In a binnacle's stand, blocks with corrector magnets slide up and down a square brass tube, 20 mm wide, and are locked by an M5 thumb screw. When the screw is slack the block, 0.35 kg in all, must stay where it is put and still slide by hand. Between the tube and the side where the screw enters, at mid-height, there is a gap of 2.7 mm, 20.3 mm wide and as high as the block, 22 mm. A part is needed in that gap that supplies the drag, keeps the screw's end off the tube and travels with the block. It may stand out 2 mm above and below the block. It must not be magnetic or rust in sea air; 200 are made a year.

The drag has to beat a weight of 0.35 × 9.81 = 3.4 N. A bowed leaf spring that presses with about 18 N gives friction on two faces of the tube: 2 × 0.2 × 18 = 7 N, which holds the block and still lets a hand move it.

The leaf is phosphor bronze strip, 0.3 mm thick and 18 mm wide, so it fits the 20.3 mm gap. A flat 6 mm high lies on the tube in the middle, where the thumb screw presses; the screw never marks the tube. From there the leaf bows out to the block's upper and lower edges. Both ends are hooked 3 mm outward over the block, 0.8 mm clear of it, so the leaf travels with it.

The shape given is the seated one. The strip is formed over a mandrel with 5° more bow, and that difference makes the pressure. Bends have a 1 mm radius, over three thicknesses.

The part in OpenSCAD (millimetres):

```openscad
// Gib. A bowed spring between tube and thumb screw, hooked over the carrier.

$fn = 96;

CARRIER_H = 22;
GIB_T = 0.3;
GIB_W = 18;
GIB_ROOM = 2.7;
GIB_FLAT = 6;
GIB_HOOK = 3;
GIB_LIFT = 0.8;
GIB_R = 1;
GIB_END = CARRIER_H / 2 + GIB_LIFT;
GIB_BOW = (GIB_ROOM - GIB_T) * (GIB_END - GIB_FLAT / 2) / (CARRIER_H / 2 - GIB_FLAT / 2);
GIB_TIP = GIB_BOW + GIB_HOOK;
// the hooks run on past their tips, to be trimmed square
GIB_HALF = [[0, GIB_FLAT / 2], [GIB_BOW, GIB_END], [GIB_TIP + 2 * GIB_R, GIB_END]];

// The half profile mirrored, closed at the hook ends, and rounded at its bends.
module block(radius) {
    points = [for (i = [2:-1:0]) [GIB_HALF[i].x, -GIB_HALF[i].y], each GIB_HALF];
    offset(r = radius)
        offset(delta = -GIB_R)
            polygon(points);
}

// x runs out from the tube, z up from mid-height; the flat's hollow face is at x = 0, the tube's face at x = -GIB_T
rotate([90, 0, 0])
    linear_extrude(GIB_W, center = true)
        difference() {
            block(GIB_R + GIB_T);
            block(GIB_R);
            translate([GIB_TIP, -CARRIER_H])
                square(2 * CARRIER_H);
        }
```
